Needed: a lid for the underside of a small plug housing, 400,000 a year. It also clamps the cable and stops a release slider. In mm, x from the nose, z up from 1.3 below the housing's body.
- Housing: 13.55 wide, rim z 2.1, opening 12 wide, 12.5 behind x 47.5, where z 0 is the limit. Rear end x 57.5. Nose shelf: top z 2.5, x 1 to 2.4.
- Tapped M1.6 holes x 50, y ±4.6, in a face at z 3.5; screw heads Ø2.8x0.8.
- Card: underside z 6.6, 11.6 wide, to x 30, must be pressed upward.
- Cable Ø5, axis z 5: braid Ø6.5 from x 48.1, waist Ø6.2 at x 50, squeezed 0.1 per side; flange Ø6.4 ends x 52.1; boot neck Ø6.6, ears 9x5.6x1.8 from x 53.1.
- Slider lugs, y 3.4–4.35, z 9.1–10.45, stop at x 55.9 with 30 N; Ø1.5 springs bear there, y ±5.2. Keep 0.5 free under the roof, z 10.65.
- Collar: 0.06 strip round x 38.4–44.

The lid has to clamp, stop a 30 N pull and still be only a 0.8 mm plate under the card. Zinc die casting gives all of that in one piece. Every seat opens along the draw, so the die needs no slide, and the screw holes are cored. Nickel plating finishes it.

At the nose a tongue reaches 1.2 mm over the shelf, so two screws at the rear are enough. Their heads sit in notches, 0.9 mm below the surface. Around them the cover is solid up to z 3.5, where it meets the housing.

Two rails stop 0.5 mm under the card. On each a soft foam strip, 0.8 mm thick and 0.9 mm wide, is stuck after plating and presses the card up. A 1 mm board commonly varies by ±0.1 mm, and cards of 0.9 to 1.1 mm squeeze the strips to 0.6 to 0.4 mm. Cast pips that stand 0.04 mm into the card's place would miss a thin card: at 0.9 mm it lies 0.06 mm clear of them.

The boot's seat parts the rear wall into two towers that end at z 10.15. Each takes 15 N at a lever of 6.1 mm on a 1.4 mm³ section: 65 MPa, well within zinc's strength. A 0.1 mm recess outside takes a label.

CAD program (FreeCAD, mm):

```python
"""Cover."""

import FreeCAD as App
import Part
from FreeCAD import Vector
from math import radians, tan

BODY_W, BODY_H, STOP = 13.55, 8.55, 47.5
OPENING_L = 10.4
BACK = 1.3
FACE = BACK + BODY_H  # the latch side
EDGE_R = 0.4
DRAFT = 1
PLAY, CLEAR, RUN = 0.05, 0.1, 0.2  # gaps: at seats, at located pieces, and where more room is left, as at the boot's ears
HEAD_L = 10
HEAD_W = 13.8
HEAD_H = 11.4
ROOF_T = 0.75
COVER_T = 0.8
END = STOP + HEAD_L
ROOF = HEAD_H - ROOF_T
RIM = BACK + COVER_T
SHELF = 2.5
BAFFLE_X = 11.2
BAFFLE_T = 1
BAFFLE_H = 0.3
CHAMBER_W = 12.5
BED = 9
TONGUE_X, TONGUE_END, TONGUE_W, TONGUE_TOP, NOTCH_END = 1.2, 5.5, 10.2, 3.6, 7.5
COVER_X, COVER_INSIDE_W, RAIL_GAP = 2.8, 11.8, 9.8
LABEL_X, LABEL_L, LABEL_W, LABEL_DEPTH = 10, 21, 10.5, 0.1
DECK = 3.5  # behind the card the cover is solid up to here, where the screws draw it against the shell
STRIP_ROOM = 0.5  # between rails and card, for soft foam strips 0.8 thick that press the card onto its ledges
TOWER_X, TOWER_TOP = 55.9, ROOF - 0.5  # the blade that holds the springs in while the cover shuts passes over the towers
SCREW_X, SCREW_Y, SCREW_SEAT, SCREW_CLEAR_D = 50, 4.6, 1.7, 1.8  # on both sides of the braid's clamp
SCREW_HEAD_D = 2.8
SCREWS = [(SCREW_X, SCREW_Y), (SCREW_X, -SCREW_Y)]
CARD_T = 1
CARD_TOP = FACE - 2.25
CARD_Z = CARD_TOP - CARD_T
CARD_END = 30
AXIS, CABLE_D = 5, 5
JACKET_X = 48.4
SLEEVE_D = 5.9
SLEEVE_L = 3.7
CRIMP_D = 5.6
SLEEVE_END = JACKET_X + SLEEVE_L
BRAID_T, BRAID_SQUEEZE, RIB_W, FLARE = 0.3, 0.1, 1, 4  # a rib in each half presses braid and foil into the sleeve's waist
BORE, RIB_D = SLEEVE_D + 2 * BRAID_T, CRIMP_D + 2 * (BRAID_T - BRAID_SQUEEZE)
ROOT_X = 53.1
ROOT_L = 1.8
ROOT_W = 9
ROOT_H = 5.6
ROOT_R = 1
RUNNER_Z = BED + CLEAR
COLLAR_X = 38.4
COLLAR_R = 0.6
RECESS = 0.03
SEAT_W = BODY_W - 2 * RECESS
SEAT_BOTTOM = BACK + RECESS


def lean(height, angle=DRAFT):
    """How far a sloping wall leans over that height."""
    return height * tan(radians(angle))


def pad(x0, x1, width, z0, z1, radius=0):
    """A drafted block that narrows from z0 to z1, with a radius on its far long edges."""
    inset = lean(abs(z1 - z0))
    near = (x0, x1, width / 2)
    far = (x0 + inset, x1 - inset, width / 2 - inset)
    low, high = (near, far) if z1 > z0 else (far, near)
    block = Part.makeWedge(
        low[0], min(z0, z1), -low[2], -high[2], high[0],
        low[1], max(z0, z1), low[2], high[2], high[1],
    ).rotated(Vector(0, 0, 0), Vector(1, 0, 0), 90)
    if radius:
        edges = [
            e for e in block.Edges
            if all(abs(v.Z - z1) < 1e-5 for v in e.Vertexes)
            and abs(e.Vertexes[0].Y - e.Vertexes[1].Y) < 1e-5
        ]
        block = block.makeFillet(radius, edges)
    return block


def cut_cable_seats(body):
    """Cuts the flared seats for braid, sleeve, jacket and boot"""
    for x0, x1, d in ((JACKET_X - BRAID_T - CLEAR, SCREW_X - RIB_W / 2, BORE), (JACKET_X, SLEEVE_END, RIB_D), (SCREW_X + RIB_W / 2, SLEEVE_END + CLEAR, BORE),
                      (SLEEVE_END - 1, ROOT_X + 1, CABLE_D + CLEAR), (ROOT_X - CLEAR, END + 1, BORE)):
        top = d / 2 + lean(BORE, FLARE)
        left, right = Vector(STOP, -d / 2, AXIS), Vector(STOP, d / 2, AXIS)
        arc = Part.Arc(left, Vector(STOP, 0, AXIS - d / 2), right).toShape()
        flare = Part.makePolygon([right, Vector(STOP, top, AXIS + BORE), Vector(STOP, -top, AXIS + BORE), left])
        seat = (
            Part.Face(Part.Wire([arc] + flare.Edges))
            .extrude(Vector(HEAD_L + 1, 0, 0))
            .common(pad(x0 - lean(BORE), x1 + lean(BORE), HEAD_W, AXIS + BORE, AXIS - BORE))
        )
        body = body.cut(seat)
    return body.cut(pad(ROOT_X - CLEAR, ROOT_X + ROOT_L + CLEAR, ROOT_W + 2 * RUN, DECK, AXIS - (ROOT_H / 2 + PLAY), radius=ROOT_R))


head_w = CHAMBER_W - 0.3

# Plate, with the seat of the collar, the floor of the head and the label's recess
cover = (
    pad(COVER_X, STOP + 1, COVER_INSIDE_W, RIM, SEAT_BOTTOM)
    .fuse(pad(COVER_X, NOTCH_END + 1, COVER_INSIDE_W, RIM, BACK))
    .fuse(pad(NOTCH_END, COLLAR_X - PLAY, BODY_W, RIM, BACK, radius=EDGE_R))
    .fuse(pad(COLLAR_X - 1, STOP - PLAY, SEAT_W, RIM, SEAT_BOTTOM, radius=COLLAR_R))
    .fuse(pad(STOP, END - PLAY, head_w, RIM, 0))
    .cut(pad(LABEL_X, LABEL_X + LABEL_L, LABEL_W, BACK, BACK + LABEL_DEPTH))
)

# Tongue that hooks over the bridge
cover = (
    cover
    .fuse(pad(COVER_X, TONGUE_END, TONGUE_W, RIM, SHELF + PLAY))
    .fuse(pad(TONGUE_X, TONGUE_END, TONGUE_W, SHELF + PLAY, TONGUE_TOP, radius=EDGE_R))
)

# Rails under the card, which bear the foam strips, and the baffle between them
cover = (
    cover
    .fuse(pad(OPENING_L + 0.2, CARD_END, COVER_INSIDE_W, RIM, CARD_Z - STRIP_ROOM))
    .cut(pad(OPENING_L - 1, CARD_END + 1, RAIL_GAP, CARD_Z, RIM, radius=EDGE_R))
)
cover = cover.fuse(pad(BAFFLE_X, BAFFLE_X + BAFFLE_T, RAIL_GAP + 1, RIM, CARD_Z - 2 * BAFFLE_H))

# Deck, and the rear wall: the boot's seat parts it into two towers, which bear the springs and end the slider's stroke
cover = (
    cover
    .fuse(pad(CARD_END - 1, STOP + 1, COVER_INSIDE_W, RIM, DECK))
    .fuse(pad(STOP + 2 * RUN, END - PLAY, head_w, RIM, DECK))
    .fuse(pad(TOWER_X - lean(RUNNER_Z - RIM), END - PLAY, head_w, RIM, TOWER_TOP))
)
cover = cut_cable_seats(cover)

# Screw holes; the heads lie in notches
notch_r = (SCREW_HEAD_D + RUN) / 2
notch_top_r = notch_r - lean(SCREW_SEAT)
notch_end = Part.makeCone(notch_r, notch_top_r, SCREW_SEAT, Vector(SCREW_X, -SCREW_Y, 0), Vector(0, 0, 1), 180)
notch_profile = Part.makePolygon([
    Vector(SCREW_X - notch_r, -SCREW_Y, 0),
    Vector(SCREW_X + notch_r, -SCREW_Y, 0),
    Vector(SCREW_X + notch_top_r, -SCREW_Y, SCREW_SEAT),
    Vector(SCREW_X - notch_top_r, -SCREW_Y, SCREW_SEAT),
    Vector(SCREW_X - notch_r, -SCREW_Y, 0),
])
notch = Part.Face(notch_profile).extrude(Vector(0, -SCREW_Y, 0)).fuse(notch_end)
cover = cover.cut(notch).cut(notch.mirror(Vector(0, 0, 0), Vector(0, 1, 0)))
for x, y in SCREWS:
    cover = cover.cut(Part.makeCylinder(SCREW_CLEAR_D / 2, HEAD_H, Vector(x, y, 0)))

result = cover.removeSplitter()
Part.show(result)
```
